This part seals the seam between the rear cover and the tub of a robotic mower against rain and a hose jet. The cover has a downward-facing ledge about 3 mm wide, just inside an outline 312 mm wide and 194 mm deep. The corners have radii of 16 mm in front and 20 mm behind, and the middle of the front edge steps back by 6 mm through 120 mm curves. A tongue on the tub comes up under the ledge. Its crest lies 1.2 to 2.4 mm in from the outline and stops 2.2 mm short of the ledge. Eight screws pull the cover down, and it must come off for service and seal again. We build 8,000 mowers a year.

A long seam held by only eight screws needs a seal that closes with little force, so I choose closed-cell foam rather than solid rubber. It is 3 mm high and the tongue presses it to 2.2 mm, a squeeze of 27 percent.

The strip is 3.2 mm wide and starts 0.1 mm inside the outline. The tongue's crest therefore has about 1 mm of foam outside it and 0.9 mm inside, which allows for a cover that sits slightly off. Die-cutting it as one closed ring leaves no butt joint for a jet to find. An adhesive face holds it to the ledge, so it stays with the cover when that is lifted.

The part in FreeCAD (millimetres):

```python
"""Rear gasket."""

import math
import FreeCAD as App
import Part
from FreeCAD import Vector

GASKET_INSET, GASKET_W, GASKET_H = 0.1, 3.2, 3  # self-adhesive closed-cell foam, as it is before the tongue squeezes it to 2.2


def both_sides(half):
    """A closed plan from the corners of its +x half."""
    return half + [(-x, y, r) for x, y, r in reversed(half) if x]


REAR_PLAN = both_sides([(80, -62, 120), (120, -68, 120), (156, -68, 16), (156, 126, 20)])


def moved_in(corners, inset):
    """The corners of a counter-clockwise plan whose sides have moved in by inset, with their radii."""
    points = [Vector(x, y, 0) for x, y, _ in corners]
    out = []
    for k, (_, _, radius) in enumerate(corners):
        a = (points[k] - points[k - 1]).normalize()
        b = (points[(k + 1) % len(points)] - points[k]).normalize()
        point = points[k] + Vector(-a.y - b.y, a.x + b.x, 0) * (inset / (1 + a.dot(b)))
        out.append((point.x, point.y, radius - inset * math.copysign(1, a.cross(b).z)))
    return out


def outline(corners, inset):
    """A face from corners (x, y, radius)."""
    corners = moved_in(corners, inset)
    points, turns = [Vector(x, y, 0) for x, y, _ in corners], []
    for k, (_, _, radius) in enumerate(corners):
        here = points[k]
        a = (points[k - 1] - here).normalize()
        b = (points[(k + 1) % len(points)] - here).normalize()
        half = a.getAngle(b) / 2
        reach = radius / math.tan(half)
        middle = here + (a + b).normalize() * (radius / math.sin(half) - radius)
        turns.append((here + a * reach, middle, here + b * reach))
    edges = []
    for turn, following in zip(turns, turns[1:] + turns[:1]):
        edges.append(Part.Arc(*turn).toShape())
        edges.append(Part.LineSegment(turn[-1], following[0]).toShape())
    return Part.Face(Part.Wire(edges))


plan = REAR_PLAN

gasket = outline(plan, GASKET_INSET).extrude(Vector(0, 0, GASKET_H))
gasket = gasket.cut(outline(plan, GASKET_INSET + GASKET_W).extrude(Vector(0, 0, GASKET_H)))

result = gasket
Part.show(result)
```
